A quadcopter's 1.95 kg battery lies on a hard plastic tray, strapped down to a flat metal deck. Something must sit between tray and deck, under each end of the tray, to stop the pack from rattling or resonating. It takes two an aircraft, 240 a year.

Datum is the deck's centre. The tray is 69 mm wide and 185 long. Near each end, 83 mm from the datum and 24 mm either side of the long centre line, the heads of two M4 screws stand up from the deck, 7.6 across and 2.2 high. The tray must not touch them. The straps pass down through slots in the deck that begin 37.7 mm from the centre line. Under each end of the tray the deck has two more slots, 9 wide and 40 long, which run lengthwise with their middles 68 mm from the datum and 8 mm either side of the centre line.

In hover the rotors turn at 42 Hz and their blades pulse at 84; at full thrust it is 61 and 122. The place is dry, under a dome.

A soft foam pad is the obvious answer, and the wrong one. At a modulus of 0.3 MPa the pack would ring near 80 Hz, next to the blade pulses of a hover.

Solid EPDM of 70 Shore A has about 5 MPa. Each pad is 70 x 46 x 3 with 3,089 mm² of rubber, but 685 of that lie over the deck's two middle slots and carry next to nothing. The other 2,404 count, and two pads give 2 x 5 x 2,404 / 3 = 8,000 N/mm. With 1.95 kg on a rigid deck that is about 320 Hz. The deck's own give will lower it, so the fitted pack needs a tap test.

Three millimetres of thickness hold the tray 0.8 mm above the screw heads. Two 9 mm holes drop over the heads, and also keep the pad from creeping under the straps. The pad is 1 mm wider than the tray and stays 2.7 mm inside the strap slots. It is a flat shape with two holes, so it is cut from sheet with a simple die.

CAD program (FreeCAD, mm):

```python
"""Battery pad."""

import FreeCAD as App
import Part
from FreeCAD import Vector

DECK_POST_X = 24
LEG_Y = 83
BATTERY_PAD_T = 3
BATTERY_PAD, BATTERY_PAD_Y, PAD_HOLE = (70, 46, BATTERY_PAD_T), 69, 9  # solid EPDM, 70 Shore A, over the deck's screw heads: meant to keep the pack's ring at 130 Hz or more, above the blades' top rate of 122
SIDES = (-1, 1)


def make_case(size, corner=2):
    case = Part.makeBox(size[0], size[1], size[2], Vector(-size[0] / 2, -size[1] / 2, 0))
    upright = [e for e in case.Edges if e.BoundBox.ZLength > size[2] / 2]
    return case.makeFillet(corner, upright)


def make_battery_pad():
    """Its holes take the heads of the deck's screws. The origin is the middle of the pad's underside, 69 mm from the deck's centre; +y points to the tray's near end."""
    pad = make_case(BATTERY_PAD)
    for s in SIDES:
        hole = Part.makeCylinder(PAD_HOLE / 2, BATTERY_PAD_T + 2, Vector(s * DECK_POST_X, LEG_Y - BATTERY_PAD_Y, -1))
        pad = pad.cut(hole)
    return pad


result = make_battery_pad()
Part.show(result)
```
